To match a transformer to its site, an electrician bolts a jumper to one of seven tappings on the front of each of three coils, and every tapping needs a terminal: 21 a transformer, 8,400 a year. It is welded to a bared flat of aluminium wire, 30 mm long and 8.5 mm high, with 5 mm kept for the weld bead at each end; the nearest tappings are 35 mm to the side and 27.7 mm up or down, and bare metal of different tappings stays 8 mm apart. The jumper's ring lug takes an M6 bolt, upright and tightened to 5 N m, with washers 18 mm across on both faces and 14.4 mm of bolt below the terminal's upper face, and carries up to 51 A.

At 8,400 a year a small progressive die pays. It is fed with aluminium strip of the lug's own width, so the long edges need no cutting. Aluminium is needed for the weld to the wire.

The lug is an angle, 20 wide and 4 thick. A width of 20 leaves 5 of the 30 flat for the bead at each end, covers the 18 washers, and keeps 15 between lugs in neighbouring columns. The section of 80 mm² carries 51 / 80 = 0.64 A/mm².

The upright leg is 17 high, so the bolt, which reaches 14.4 below the palm's upper face, ends above the leg's lower edge. The palm reaches 30 forward with its 6.4 hole at 19. There the washers' edges lie 10 from the welded face, 2 clear of the bend, which ends at 8, and 2 inside the tip.

The tip's corners are cut off by 4, outside the washers. The palm is tinned for the copper that is bolted to it.

The model, in CadQuery:

```python
"""Tap lug. Angle welded to the bared flat of a turn that is lifted off the winding, before the next turn is wound.
A copper chill behind the flat takes up the weld's heat; an insulating pad then replaces it.
Origin: the lower edge of its welded face."""

import cadquery as cq

TAP_W, TAP_T, TAP_FOOT, TAP_L, TAP_CHAMFER, TAP_HOLE_Y = 20, 4, 17, 30, 4, 19
TAP_HOLE = 6.4  # for a lug M6

lug = (
    cq.Workplane("YZ")
    .moveTo(0, 0)
    .lineTo(0, TAP_FOOT - 2 * TAP_T)
    .tangentArcPoint((-2 * TAP_T, TAP_FOOT), relative=False)
    .lineTo(-TAP_L, TAP_FOOT)
    .lineTo(-TAP_L, TAP_FOOT - TAP_T)
    .lineTo(-2 * TAP_T, TAP_FOOT - TAP_T)
    .tangentArcPoint((-TAP_T, TAP_FOOT - 2 * TAP_T), relative=False)
    .lineTo(-TAP_T, 0)
    .close()
    .extrude(TAP_W / 2, both=True)
    .faces("<Y")
    .edges("|Z")
    .chamfer(TAP_CHAMFER)
    .faces(">Z")
    .workplane(origin=(0, -TAP_HOLE_Y, TAP_FOOT))
    .hole(TAP_HOLE)
)

result = lug
```
